The sliding handle of a table clamp needs an end knob that is kind to the hand and stops the handle from dropping out of its 4.2 mm hole. The handle is a 4 mm round bar ending in a flat shoulder and an M3 stud, 4.5 mm long, of which the first 1.1 mm is a relief. Students and teachers push on the knob with up to 50 N, in dry rooms. Each rig uses four, which makes 1,200 a year. The knob goes on after the bar has been passed through its hole.

At 1,200 a year a ball turned from bar in one chucking suits the job. Free-cutting 11SMnPb30 taps cleanly, and nickel plating protects it from hands.

A 9 mm sphere is more than twice the hole's diameter, so it cannot pass. It is cut flat 4 mm from its centre, which leaves a 4.1 mm face to match the bar's 4 mm shoulder. The M3 thread is 5.3 mm deep, so the 4.5 mm stud never bottoms and the shoulder seats first. The drill goes 1 mm further and leaves about 2 mm of metal at the crown. There the parting cut leaves a flat under 2 mm across, 4.4 mm from the centre, small enough not to be felt as an edge.

The part in OpenSCAD (millimetres):

```openscad
// Bar ball.

$fn = 96;

PITCH = 0.5;  // M3
BALL_D = 9;
BALL_FACE = 4;
BALL_CROWN = 4.4;
BALL_THREAD = 5.3;
BALL_DRILL = 6.3;
eps = 0.01;

module ball() {
    difference() {
        rotate_extrude()
            intersection() {
                circle(d = BALL_D);
                translate([0, -BALL_CROWN])  // parting face
                    square([BALL_D, BALL_CROWN + BALL_FACE]);
            }
        translate([0, 0, BALL_FACE - BALL_THREAD])
            cylinder(d = 3, h = BALL_THREAD + eps);
        translate([0, 0, BALL_FACE - BALL_DRILL])
            cylinder(d = 3 - PITCH, h = BALL_DRILL + eps);
    }
}

ball();
```
